- Fixes the ends of two wire ropes to the inner tube of a telescopic boom. One rope pulls the tube out, the other pulls it in.
- Datum: the side of the tube, which is 60 mm square, stainless, with a 2 mm wall.
- Both ropes are 1.5 mm thick and run parallel to the tube, 5 mm off its side and at mid-height; they arrive from opposite directions.
- Each ends in a nipple that fits a 7 mm hole.
- A steel channel wall slides past, 12 mm from the tube's side.
- The drive's 700 N peak is shared by the two strands over a sheave, so a rope pulls with up to 350 N.
- Wash water gets in.
- 60 machines a year, one in each.

Both ropes lie on one line, so one small block can hold them end to end. It is 304 flat bar, welded to the tube's side: 46 mm long, 12 mm high and 10 mm thick. That thickness puts the ropes' line in its middle and leaves 2 mm to the passing channel.

A slot 2 mm wide and 6 mm deep runs from end to end in the face toward the channel, and crosses two 7 mm holes, in which the nipples sit. Each rope therefore pulls straight, with no bend at the anchor and no clamp screw to work loose. The channel's wall, 2 mm away, also keeps the nipples from dropping out.

The slot is open because each rope leaves its nipple sideways: a closed bore wouldn't let it pass as the nipple slides into its hole. The ropes' line lies 5 mm below the face, so a depth of 6 mm leaves 0.25 mm under a rope. The nipple is too thick to be pulled through the slot. Both nipples go in before the tube enters the channel, as 2 mm is too little room for them afterwards.

Beside a cross hole 2.5 mm of metal is left above and below, 50 mm² in all, so 350 N gives 7 MPa. Each nipple has 11.5 mm of metal between it and the block's end, on both sides of the slot. The cross holes are drilled before the slot is cut, so that the bit starts in solid metal.

CAD program (OpenSCAD, mm):

```openscad
// Rope anchor. Each rope enters at an end, and its nipple sits in a cross hole.
//
// It is drawn in its place in the boom: the tube runs along y, its side is the plane x = 40, and its mid-height is z = 1493.

$fn = 96;
eps = 0.01;

STAGE_X = 10;
STAGE_Z = 1493;
TUBE = [60, 60, 2];
SHEAVE_X = 61;
SHEAVE_R = 16;
ANCHOR_Y = 280;

ROPE_X = [SHEAVE_X - SHEAVE_R, SHEAVE_X + SHEAVE_R];

x = STAGE_X + TUBE[0] / 2;

module block(x, y, z) {
    translate([x[0], y[0], z[0]])
        cube([x[1] - x[0], y[1] - y[0], z[1] - z[0]]);
}

difference() {
    block([x, x + 10], [ANCHOR_Y - 23, ANCHOR_Y + 23], [STAGE_Z - 6, STAGE_Z + 6]);

    for (y = [ANCHOR_Y - 8, ANCHOR_Y + 8])
        translate([x - eps, y, STAGE_Z])
            rotate([0, 90, 0])
                cylinder(d = 7, h = 10 + 2 * eps);

    // open toward the channel, so that each rope goes in sideways with its nipple
    block([ROPE_X[0] - 1, x + 10 + eps],
          [ANCHOR_Y - 23 - eps, ANCHOR_Y + 23 + eps],
          [STAGE_Z - 1, STAGE_Z + 1]);
}
```
